This is the top plate of a small camera quadcopter, and the battery rides on it. Take x = 0 on the centreline and y aft from the middle of the craft.

It sits on four posts with M2 threads at (±8.25, -37.5) and (±7, 28.5). Two camera plates also support it from below, at x = ±7.75 from y = -35.6 to -18.8; each has a tab, 1.5 by 4.5 mm with the long side fore and aft, coming up at y = -30.1. The sheet of those plates may be 0.1 mm over.

The camera pivots at y = -30.3, 7.7 mm below your underside. Its lens is 11.3 mm across, reaches 9.5 mm ahead of the pivot and tilts up to 35°. The 30 g pack is held by a 10 mm strap round the plate at y = -3 and can press down at 100 g. We build 1,000 a year, to a tight price, and every gram counts.

At 100 g the pack presses with 29 N. The free span runs from the camera plates to the rear posts, 47 mm. Over about 14 mm of net width a 1.5 mm sheet sees 29.4 × 47.3 / 8 / 5.25 = 33 MPa. Phenolic laminate stands over 100, is light and cheap, and needs no coating, so metal isn't called for. It is routed from sheet.

At full tilt the lens's top edge rises about 2 mm above the roof's underside, so the nose has a notch 8.4 mm deep and about 11.5 mm wide. The edge draws in to 24 mm across where the strap goes round, which stops the strap creeping fore and aft. Eight windows take out mass, with corner radii of 0.6 mm or more for a small cutter. The slots for the tabs are 1.7 by 4.7 mm, relieved in the corners.

The part in build123d (millimetres):

```python
"""Roof plate. Carries the pack; notched in front for the lens."""

from math import hypot
from build123d import *

SCREW_HOLE = 2.2
ROOF_T = 1.5
CUTTER_R = 0.6
FRONT_POST, REAR_POST = (8.25, -37.5), (7, 28.5)
NOSE_Y, NOSE_W, TAIL_Y, TAIL_W = -40.2, 21.5, 31.3, 19.5
ROOF = [(0, -31.8, 0), (3.6, -31.8, 3.4), (5.6, -35.8, 3), (5.8, NOSE_Y, 2.2), (NOSE_W / 2, NOSE_Y, 2.4), (NOSE_W / 2, -22.5, 10), (13, -14, 8),
        (12, -7.5, 8), (12, 2.5, 6), (13.4, 8, 8), (10.2, 18.5, 10), (TAIL_W / 2, TAIL_Y, 2.6), (4.5, TAIL_Y, 2), (2, 28, 1.2), (0, 28, 0)]
ROOF_MIDDLE_WINDOWS = [[(2.4, -29.6, 0.8), (4.3, -26.7, 0.8), (0, -22.4, 0.8)], [(0, 6.5, 0.6), (2.3, 9.5, 0.8), (1.3, 15.2, 0.6)]]
ROOF_SIDE_WINDOWS = [[(2.7, -19.6), (7.7, -15.8), (4, -8.8), (2.7, -8.8)],
                     [(5.3, -6.5), (8.4, -6.5), (8.4, 1.5), (9.7, 8), (7, 10.8), (3.4, 5), (3.4, -1.5)],
                     [(5.2, 14), (5.2, 26.3), (1, 21)]]
CAMERA_W = 14
CHEEK_T = 1.5
TAB_Y, TAB_L, TAB_PLAY, RELIEF_INSET = -30.1, 4.5, 0.2, 0.2


def outline(corners):
    """A polygon through (x, y, radius), rounded at each corner that has a radius."""
    with BuildSketch() as sketch:
        Polygon(*[c[:2] for c in corners], align=None)
        for radius in sorted({r for _, _, r in corners if r}):
            vertices = sketch.vertices()
            fillet([min(vertices, key=lambda v: hypot(v.X - x, v.Y - y)) for x, y, r in corners if r == radius], radius)
    return sketch.sketch


def both_sides(half):
    """The corners of a left half, followed by their mirror images."""
    return half + [(-x, y, r) for x, y, r in reversed(half) if x]


def tab_slot():
    """Takes a camera plate's tab at the sheet's greatest thickness, with the cutter's reliefs in its corners."""
    width, length = CHEEK_T + TAB_PLAY, TAB_L + TAB_PLAY
    with BuildSketch() as slot:
        Rectangle(width, length)
        with GridLocations(width - 2 * RELIEF_INSET, length - 2 * CUTTER_R + 0.1, 2, 2):
            Circle(CUTTER_R)
    return slot.sketch


POSTS = [(side * x, y) for x, y in (FRONT_POST, REAR_POST) for side in (1, -1)]
CHEEK_X = (CAMERA_W + CHEEK_T) / 2

with BuildPart() as plate:
    with BuildSketch():
        add(outline(both_sides([c for c in ROOF if c[0]])))
        for window in ROOF_MIDDLE_WINDOWS:
            add(outline(both_sides(window)), mode=Mode.SUBTRACT)
        for window in ROOF_SIDE_WINDOWS:
            for side in (1, -1):
                add(outline([(side * x, y, CUTTER_R) for x, y in window]), mode=Mode.SUBTRACT)
        with Locations((CHEEK_X, TAB_Y), (-CHEEK_X, TAB_Y)):
            add(tab_slot(), mode=Mode.SUBTRACT)
        with Locations(*POSTS):
            Circle(SCREW_HOLE / 2, mode=Mode.SUBTRACT)
    extrude(amount=ROOF_T)

result = plate.part
```
